In a walking toy, this piece carries the motion of two cranks down to a leg plate, moving round a circle of 2.5 mm radius without tilting, with up to 38 N on it, in grease, 150,000 a year. With x across, y back and z up from the floor, it runs between x = 1.9 and 4.9 mm on two eccentrics 10.4 mm across, whose cranks turn at (y, z) = (6.8, 87.9) and (-0.9, 136.7), and it must clear a fixed-axis hub 4 mm across at (-0.9, 111.7). At its foot a ring of 20.4 mm bore, from z = 64 to 68 mm about x = y = 0, must turn freely and hang from it, on a bush of 17.8 mm inside diameter that two 2.2 mm screws hold from below at x = 6.2 mm, y = ±2.8 mm, while another stem 5.4 mm wide passes through on the side of x below 1.9 mm and moves up to 5 mm either way along y relative to this piece.

A slot only 3 mm wide and a reach of over 70 mm call for stiffness, so I choose nylon with 30% glass. The blade is moulded flat, with its parting on the inner face, and a slide forms the foot.

Both eyes are 10.55 mm across, for 0.15 mm of play, in rims about 1.7 mm thick. Between them a round window of 4.9 mm radius leaves 0.4 mm round the fixed hub as the blade circles. Above and below the window the blade is cored to a 1.2 mm web.

The foot is a flange of 11.5 mm radius, 0.1 mm above the ring. It is forked round the other stem: the fork's half width is 2.7 + 5 + 0.7 = 8.4 mm, so 0.7 mm remains at the end of travel. Its arms reach past the middle, and so steady the ring on both sides. A step under the flange centres the bush and takes its two screws.

The model, in CadQuery:

```python
"""Short follower, drawn at the centre of its circle, with its eyes on the cranks' axes; in use it stands 2.5 mm off them. Its flange is forked round the other follower's stem, and lies on the leg plate's ring well past the middle."""

import math
import cadquery as cq

PIN_DRAFT = 0.55
SMALL_PILOT = 1.75
MODULE = 0.5
CRANK_WHEEL = 48
IDLER_WHEEL = 52


def centres(teeth, other):
    return MODULE * (teeth + other) / 2


def polar(r, angle, start=(0, 0)):
    return (start[0] + r * math.cos(math.radians(angle)), start[1] + r * math.sin(math.radians(angle)))


def bearing(a, b):
    return math.degrees(math.atan2(b[1] - a[1], b[0] - a[0]))


THROW, ECCENTRIC_D = 2.5, 10.4
CRANK_BEND = 5 * 360 / (IDLER_WHEEL + CRANK_WHEEL)  # a whole number of teeth, so that both cranks are alike
IDLER = (-0.9, 111.7)
HIGH_CRANK = polar(centres(IDLER_WHEEL, CRANK_WHEEL), 90, IDLER)
LOW_CRANK = polar(centres(IDLER_WHEEL, CRANK_WHEEL), 270 + CRANK_BEND, IDLER)
BLADE_IN, BLADE_OUT = 1.9, 4.9  # the followers' faces
PLATE_Z = 64
PLATE_T = 4
END_PLAY = 0.1  # on each face of the ring
RETAINER_SCREWS = [(6.2, -2.8), (6.2, 2.8)]
RETAINER_BORE = 17.8


def belt(wp, *circles):
    """The outline of a belt laid anticlockwise round circles (centre, radius)."""
    pairs = list(zip(circles, circles[1:] + circles[:1]))
    out = [bearing(a, b) - math.degrees(math.acos((ra - rb) / math.dist(a, b))) for (a, ra), (b, rb) in pairs]
    for k, (a, ra) in enumerate(circles):
        start, sweep = out[k - 1], (out[k] - out[k - 1]) % 360
        first = polar(ra, start, a)
        wp = wp.lineTo(*first) if k else wp.moveTo(*first)
        wp = wp.threePointArc(polar(ra, start + sweep / 2, a), polar(ra, start + sweep, a))
    return wp.close()


IDLER_HUB = 4


def follower_blade(stem):
    """The blade with its two eyes and a window for the idler's hub; stem is its lower end, from the front round to the back."""
    eye, window = ECCENTRIC_D / 2 + 1.8, IDLER_HUB / 2 + THROW + 0.4
    bore = ECCENTRIC_D + 0.15
    thickness = BLADE_OUT - BLADE_IN
    blade = (
        cq.Workplane("YZ", origin=(BLADE_IN, 0, 0))
        .pushPoints([LOW_CRANK, HIGH_CRANK]).circle(eye).extrude(thickness)
        .pushPoints([IDLER]).circle(window + 2.4).extrude(thickness)
    )
    blade = belt(blade, (IDLER, 5), (HIGH_CRANK, 3.5)).extrude(thickness)
    blade = belt(blade, (LOW_CRANK, 5.5), (IDLER, 5.5)).extrude(thickness)
    blade = (
        blade.polyline([polar(eye - 0.5, 165, LOW_CRANK), *stem, polar(eye - 0.5, -25, LOW_CRANK)]).close()
        .extrude(thickness)
        .pushPoints([LOW_CRANK, HIGH_CRANK]).circle(bore / 2).cutBlind(thickness)
        .pushPoints([IDLER]).circle(window).cutBlind(thickness)
    )
    blade = (
        blade.faces("<X").edges("%CIRCLE")
        .filter(lambda e: abs(e.radius() - bore / 2) < 1e-3)
        .chamfer(0.3)
    )
    for crank in (LOW_CRANK, HIGH_CRANK):  # cored out to a web
        line = bearing(IDLER, crank)
        web = cq.Workplane("YZ", origin=(BLADE_IN + 1.2, 0, 0))
        core = belt(web, (polar(9.4, line, IDLER), 2.6), (polar(16, line, IDLER), 2.2))
        blade = blade.cut(core.extrude(thickness - 1.2))
    return blade


def segment(r, chord, z):
    """The part of a disc at height z that lies beyond x = chord."""
    y = math.sqrt(r * r - chord * chord)
    return cq.Workplane("XY", origin=(0, 0, z)).moveTo(chord, -y).threePointArc((r, 0), (chord, y)).close()


FLANGE_Z, FLANGE_R, FLANGE_T = PLATE_Z + PLATE_T + END_PLAY, 11.5, 1.7
STEM_HALF = 2.7
SHOULDER = 3.7

way_through = cq.Workplane("XY", origin=(-12, 0, FLANGE_Z)).box(
    12 + BLADE_IN, 2 * (STEM_HALF + 2 * THROW + 0.7), FLANGE_T, centered=(False, True, False)
)
r = RETAINER_BORE / 2 - 0.05

flange = segment(FLANGE_R, -5, FLANGE_Z).extrude(FLANGE_T).cut(way_through)
top = (
    cq.Workplane("XZ")
    .polyline([(BLADE_IN + x, FLANGE_Z + FLANGE_T + h) for x, h in ((-12, -0.25), (0, -0.05), (12, -0.25), (12, 1), (-12, 1))])
    .close()
    .extrude(13, both=True)
)
flange = flange.cut(top)  # its top falls away for draft

blade = follower_blade([(-3.4, 79), (-3.4, FLANGE_Z + 3.5), (-7, FLANGE_Z + 1), (9, FLANGE_Z + 1), (9.8, 79)])

spigot = segment(r, BLADE_IN + 0.1, FLANGE_Z - 1.2).extrude(1.2)  # pilots the retainer

shoulder_top, shoulder_end = FLANGE_Z - 1.2, PLATE_Z - END_PLAY
inset = (shoulder_top - shoulder_end) * math.tan(math.radians(3))
shoulder = cq.Solid.makeLoft([
    segment(r, SHOULDER + 0.3, shoulder_top).val(),
    segment(r - inset, SHOULDER + 0.3 + inset, shoulder_end).val(),
])

# Cored holes for thread-forming screws
pilots = (
    cq.Workplane("XY", origin=(0, 0, shoulder_end))
    .pushPoints(RETAINER_SCREWS)
    .circle((SMALL_PILOT + 0.06) / 2)
    .extrude(FLANGE_Z + 1.05 - shoulder_end, taper=PIN_DRAFT)
)

result = flange.union(blade).union(spigot).union(cq.Workplane(obj=shoulder)).cut(pilots)
```
